A tool magazine turns 24 tool pots about a horizontal axis. This disc carries them. Radii are from that axis, depths from the disc's front face, in mm.

- Pots: one every 15°, each with a lug 20 wide that swings 90° on a pin 8 × 40. The pin's axis is at radius 257, depth 4. A heel on the lug presses on the front face, reaching in to radius 234.
- A ring on the front face holds the pins in: eight M6 on a 460 circle.
- Hub: spigot 109.9, with a flange of 168 on the front face. Six M8 on a 150 circle pass through hub and disc into a gear on the rear face.
- Load: tools of 8 kg at radius 307; half full, they turn the disc with 185 N m.
- It starts and stops at every index; light oil mist; 120 a year.

The disc is started and stopped for each tool, so weight counts and strength hardly does: 185 N m is 2.5 kN at the hub screws' radius, or 410 N for each of the six. Aluminium, 15 mm thick, comes to under 7 kg.

A plasma-cut blank is drilled in a jig and then milled all round, because 24 pin places have to match.

Each pin lies in an open bed, 47 × 8.1 mm and 8.1 mm deep, milled from the front. That replaces 24 long cross holes drilled from the edge, and any pot comes out once the ring is off.

The lug slots are 20.6 mm wide and stop at radius 242. That leaves 8 mm of front face for the heel to press on. The rim ends at radius 269, 12 mm outside the pins' axes. Six 90 mm windows take out metal between hub and ring, where nothing is fastened.

The part in CadQuery (millimetres):

```python
"""Pot disc. It turns about the x axis; its front face is at x = -54, and depths run toward +x."""

import cadquery as cq

POTS, POT_CIRCLE, POT_OFFSET = 24, 307, 50  # the offset runs from a pot's axis to its pivot
PIVOT_CIRCLE = POT_CIRCLE - POT_OFFSET
LUG_WIDTH = 20
POT_PIN = 8
DISC_X = (-54, -39)
DISC_R = PIVOT_CIRCLE + 12
HUB_D = 110
DISC_WINDOW = 90
KEEPER_THREAD = 6
GEAR_SCREW_CLEARANCE = 9  # ISO 273, medium

THICKNESS = DISC_X[1] - DISC_X[0]
SLOT_BOTTOM, SLOT_END = PIVOT_CIRCLE - 15, DISC_R + 5


def at_stations(radius, length, width, depth, corner):
    """The same pocket at every pot."""
    return (
        cq.Workplane("YZ", origin=(DISC_X[0], 0, 0))
        .polarArray(radius, 0, 360, POTS)
        .rect(length, width)
        .extrude(depth)
        .edges("|X")
        .fillet(corner)
    )


disc = (
    cq.Workplane("YZ", origin=(DISC_X[0], 0, 0))
    .circle(DISC_R)
    .circle(HUB_D / 2)
    .polarArray(310 / 2, 30, 360, 6)
    .circle(DISC_WINDOW / 2)
    .polarArray(150 / 2, 0, 360, 6)
    .circle(GEAR_SCREW_CLEARANCE / 2)
    .polarArray(460 / 2, 7.5, 360, 8)
    .circle(KEEPER_THREAD / 2)
    .extrude(THICKNESS)
)

lug_slots = at_stations((SLOT_BOTTOM + SLOT_END) / 2, SLOT_END - SLOT_BOTTOM, LUG_WIDTH + 0.6, THICKNESS, 4)
pin_beds = at_stations(PIVOT_CIRCLE, POT_PIN + 0.1, 47, POT_PIN + 0.1, 3.1)

result = disc.cut(lug_slots).cut(pin_beds)
```
